A robot's waist motor drives its joint by a toothed belt, and this part holds the motor and lets us tension the belt. Take the motor's nominal axis as datum, with x toward the joint's axis, 51 mm away. Four posts with M5 threads stand at (−10, ±42) and (20, ±42); their tops are level.

The motor stands on top with its shaft down: 60 mm square, 1.7 kg, pilot 50 mm across and 2.5 high, and four M5 screws on a 70 mm circle that come down through its flange. The belt runs 17.5 mm below the post tops and pulls with up to 200 N. The motor must move 1.5 mm each way along x.

A round wall of 87.5 mm radius surrounds the joint's axis, and cables rise within 15 mm of that axis. One per robot, 1,000 a year, in a dry closed housing.

A flat plate is enough, since posts and motor flange are parallel. I laser cut it from 5 mm S235 and zinc plate it. The thickness comes from the motor's screws: they arrive from above, so the plate is their nut, and 5 mm gives an M5 one diameter of thread.

The belt is tensioned by sliding the whole plate. Its four slots are 5.7 mm wide and let it move 1.5 mm each way along x. A 10 mm washer bridges each slot. Four M5 screws at about 6 kN each hold 4 × 6 × 0.15 = 3.6 kN by friction, far above the belt's 200 N.

The middle hole is 50.3 mm, so the motor's pilot centres it. The outline follows the room: the rear corners are drawn in so that they stay 85 mm from the joint's axis, which leaves the wall clear even with the plate slid fully back. The front edge stops at x = 29, short of the cables.

The part in FreeCAD (millimetres):

```python
"""J1 motor plate."""

import math
import FreeCAD as App
import Part
from FreeCAD import Vector

CLEAR = {3: 3.4, 4: 4.5, 5: 5.5, 6: 6.6, 8: 9}
CENTRE = [Vector(0, 0, 0)]


def polar(radius, angle, centre=(0, 0)):
    return Vector(centre[0] + radius * math.cos(math.radians(angle)), centre[1] + radius * math.sin(math.radians(angle)), 0)


def ring(circle, count, start=0):
    return [polar(circle / 2, start + 360 * k / count) for k in range(count)]


def pairs(*points):
    """Each point, and its mirror image about the first coordinate's axis."""
    return [(u, side * v) for u, v in points for side in (1, -1)]


class Motor:
    """The sizes of an AC servo motor, which is not drawn here. It stands on the plate's top, z = 5, with its shaft toward -z."""

    pilot = 50
    circle = 70
    screw = 5
    bolts = ring(circle, 4, 45)


MOTOR_PLATE = 5  # thickness of the plates that slide to tension the belts
J1_PLATE_SLOTS = pairs((-10, 42), (20, 42))  # from the motor's axis
J1_PLATE_RIM = [(21, -42, 8), (21, 42, 8), (-11, 42, 8), (-23, 23, 7.5), (-23, -23, 7.5), (-11, -42, 8)]


def tangents(circles):
    """The straight runs of a belt laid anticlockwise round (u, v, radius)."""
    runs = []
    for (u0, v0, r0), (u1, v1, r1) in zip(circles, circles[1:] + circles[:1]):
        normal = math.degrees(math.atan2(v1 - v0, u1 - u0) - math.acos((r0 - r1) / math.hypot(u1 - u0, v1 - v0)))
        runs.append((polar(r0, normal, (u0, v0)), polar(r1, normal, (u1, v1))))
    return runs


def outline(circles):
    """The face inside a chain of circles and their tangents."""
    runs, edges = tangents(circles), []
    for (a, b), (c, _), (u, v, r) in zip(runs, runs[1:] + runs[:1], circles[1:] + circles[:1]):
        start, end = [math.degrees(math.atan2(p.y - v, p.x - u)) for p in (b, c)]
        edges += [Part.makeLine(a, b), Part.makeCircle(r, Vector(u, v, 0), Vector(0, 0, 1), start, end)]
    return Part.Face(Part.Wire(edges))


def flat_piece(rim, thickness, holes=(), windows=()):
    """A flat piece on z = 0. holes: (diameter, points); windows: outlines."""
    up = Vector(0, 0, thickness)
    cutters = [outline(window).extrude(up) for window in windows]
    for d, points in holes:
        cutters += [Part.makeCylinder(d / 2, thickness, point) for point in points]
    return outline(rim).extrude(up).cut(cutters)


screw = 5

slots = [[(u + way, v, CLEAR[screw] / 2 + 0.1) for way in (-1.5, 1.5)] for u, v in J1_PLATE_SLOTS]

result = flat_piece(J1_PLATE_RIM, MOTOR_PLATE, [(Motor.pilot + 0.3, CENTRE), (Motor.screw, Motor.bolts)], slots)
Part.show(result)
```
